Background: a robot's 4 kg battery slides into an open-ended tray from the rear. This part keeps it there, and comes off when the battery is changed.

Datum: the seat for its two M5 screws, which stand 80 mm either side of the battery's middle.
- The battery is 130 wide, in a bay 134 wide. Its top is 37 mm above the seat, and its rear face 18 mm behind the screws' line.
- A foam pad, 10 mm thick, lies on the battery and must be squeezed to 7.
- Two sockets stand out of the rear face, up to 9 mm above the seat. The space between them runs from 29 mm on one side of the middle to 34 mm on the other.
- A jolt of 3 g pushes the battery rearward or up with 118 N.
- 150 a year.

One piece of 2 mm steel does both jobs: a hat-shaped strap over the battery, and a lip down its rear face. Laser cutting and five bends make it, with no weld.

The crown's underside is 44 mm above the seat, which leaves the pad its 7 mm over the battery. The legs stand 134 mm apart inside, as wide as the bay, and each foot has a 5.5 mm hole for its screw. The strap is 30 mm wide.

The lip's inner face lies on the battery's rear face and covers its upper 31 mm. It is 44 mm wide, so it passes between the sockets with at least 7 mm to spare. If all 118 N pressed on its very tip, 39 mm below the crown, the stress would be 118 × 39/(44 × 2²/6) = 157 MPa, below the steel's 235. Powder paint covers it all over.

CAD program (FreeCAD, mm):

```python
"""Battery strap."""

import FreeCAD as App
import Part
from FreeCAD import Vector

SHEET_T = 2
CHASSIS_T = 4
SKIRT_Z = 66
SIDES = (-1, 1)  # right, left
CHASSIS_Z = 125
CHASSIS_TOP = CHASSIS_Z + CHASSIS_T
BATTERY_W = 130
BATTERY_H = 100
BATTERY_PLAY = 2
BATTERY_Z = SKIRT_Z + SHEET_T
BATTERY_STRAP_W = 30
LIP_Y = 88
LIP_SCREW_Y = 80
BATTERY_PAD_SET = 7
STRAP_LIP_REACH = 5
CLEAR = {3: 3.4, 4: 4.5, 5: 5.5, 6: 6.6, 8: 9}  # ISO 273, medium
DOWN = Vector(0, 0, -1)
AFT = Vector(-1, 0, 0)


def holes(d, spots, z0=-1000, z1=1000):
    return [Part.makeCylinder(d / 2, z1 - z0, Vector(x, y, z0)) for x, y in spots]


def bent(corners, t, normal, length):
    """Sheet folded square at the corners of its middle line, drawn out to both sides of the plane."""
    setback = t + t / 2  # inner radius t
    edges = []
    for points in (corners, corners[::-1]):  # out along one side, back along the other
        ways = [(b - a).normalize() for a, b in zip(points, points[1:])]
        beside = [normal.cross(w) * (t / 2) for w in ways]
        here = points[0] + beside[0]
        for k, corner in enumerate(points[1:-1]):
            before = corner - ways[k] * setback + beside[k]
            after = corner + ways[k + 1] * setback + beside[k + 1]
            centre = corner + (ways[k + 1] - ways[k]) * setback
            middle = centre + (corner - centre).normalize() * (before - centre).Length
            edges += [Part.LineSegment(here, before).toShape(), Part.Arc(before, middle, after).toShape()]
            here = after
        end = points[-1] + beside[-1]
        edges += [Part.LineSegment(here, end).toShape(), Part.LineSegment(end, points[-1] - beside[-1]).toShape()]
    face = Part.Face(Part.Wire(edges))
    return face.translated(normal * (-length / 2)).extrude(normal * length)


def flange(edge, out, way, t, reach, height, length):
    """A flange from the point 'edge' in the middle of the sheet: its outer face stands 'reach' further out."""
    corner = edge + out * (reach - t / 2)
    return bent([edge, corner, corner + way * (height - t / 2)], t, out.cross(way), length)


def hat(half, low, high, brim):
    """Middle line of a hat section: crown at 'high', brims at 'low'."""
    corners = [(-brim, low), (-half, low), (-half, high), (half, high), (half, low), (brim, low)]
    return [Vector(0, y, z) for y, z in corners]


ACROSS = Vector(1, 0, 0)  # normal of the y, z plane
BAY_HALF = BATTERY_W / 2 + BATTERY_PLAY + SHEET_T / 2
STRAP_FOOT_Z, BATTERY_TOP = CHASSIS_TOP + SHEET_T, BATTERY_Z + BATTERY_H
STRAP_CROWN = BATTERY_TOP + BATTERY_PAD_SET - STRAP_FOOT_Z


def make_battery_strap():
    """Holds the battery down; its lip keeps it from sliding out."""
    strap = bent(hat(BAY_HALF, SHEET_T / 2, STRAP_CROWN + SHEET_T / 2, LIP_Y), SHEET_T, ACROSS, BATTERY_STRAP_W)
    lip = flange(Vector(-BATTERY_STRAP_W / 2, 0, STRAP_CROWN + SHEET_T / 2), AFT, DOWN, SHEET_T, STRAP_LIP_REACH, 40, 44)
    part = strap.fuse(lip).removeSplitter()
    return part.cut(holes(CLEAR[5], [(0, s * LIP_SCREW_Y) for s in SIDES]))


result = make_battery_strap()
Part.show(result)
```
